Oil enters a small plunger pump from the tank above it, past a ball that must shut on every delivery stroke. The part wanted here is that ball's seat, which also carries the suction strainer. Depths and heights run from the pump block's top face.

- Block: G1/4 thread from 1.5 mm deep, with 11.3 mm of full thread, then an 11.8 mm bore. A copper ring, 13.2 × 18 × 1.5 mm, seals at the thread's mouth.
- Ball: 8 mm steel, sprung upwards. Open, it rests on the rim of a 5.5 mm hole 25 mm deep; it should move about 2 mm.
- Strainer: G1/8 male, 7 mm long. Its gauze starts 5 mm above its seating face and must stand at least 12 mm high, clear of dregs.
- Removable from above with a socket, through a 24 mm hole in the tank's floor. The floor is 2 mm thick and lies on the block; the 5 mm pad on it leaves a 30 mm well round the hole.
- 70 bar from below; mineral oil up to 1,000 cSt.
- Yearly need: 1,000.

Ball and block fix the lower end of this part and the strainer its top, so it becomes a hollow screw with a hexagon head. Hexagon brass bar gives the spanner faces without milling, cuts freely, and is soft enough for the steel ball to bed into the edge of the bore. At 70 bar the ball presses there with 7 × 28.3 = 198 N.

The bore is 6 mm. The nose ends 17.5 mm below the shoulder, which lets the ball move 1.95 mm. At 11.3 mm across, it passes down the 11.8 mm bore.

Pressure over the copper ring's 13.2 mm bore pushes the seat up with about 960 N. Some 8.5 mm of thread holds it: 960 / (π × 11.8 × 8.5 / 2) = 6 MPa. A relief under the shoulder lets the thread screw fully home.

The 19 mm hexagon measures 22 mm over its corners and passes the floor's hole. Its 12 mm height holds the strainer's thread and lifts the gauze to 17 mm. It also leaves 10 mm of hexagon above the floor for the socket, which at about 26 mm outside fits the pad's well but not the hole. The strainer comes out first.

CAD program (CadQuery, mm):

```python
"""Suction seat. G1/4 male; the ball shuts against its nose, and the filter stands in a G1/8 port in its top."""

import math
import cadquery as cq

G18_D, G18_DRILL, G14_D = 9.73, 8.8, 13.16
PORT_TAPPED, PORT_DRILLED = 9, 10.5
SEAT_AF, SEAT_HEX, SEAT_THREAD, SEAT_L = 19, 12, 12, 17.5
SEAT_BORE, SEAT_NOSE, SEAT_RELIEF = 6, 11.3, (11, 2.5)

seat = (
    cq.Workplane("XY")
    .polygon(6, SEAT_AF / math.cos(math.pi / 6))
    .extrude(SEAT_HEX)
    .faces("<Z").workplane()
    .circle(SEAT_RELIEF[0] / 2)
    .extrude(SEAT_RELIEF[1])
    .faces("<Z").workplane()
    .circle(G14_D / 2)
    .extrude(SEAT_THREAD - SEAT_RELIEF[1])
    .faces("<Z").edges()
    .chamfer((G14_D - SEAT_NOSE) / 2)
    .faces("<Z").workplane()
    .circle(SEAT_NOSE / 2)
    .extrude(SEAT_L - SEAT_THREAD)
    .faces(">Z").workplane()
    .cboreHole(G18_DRILL, G18_D, PORT_TAPPED, PORT_DRILLED)
    .faces(">Z").workplane()
    .hole(SEAT_BORE)
)

result = seat
```
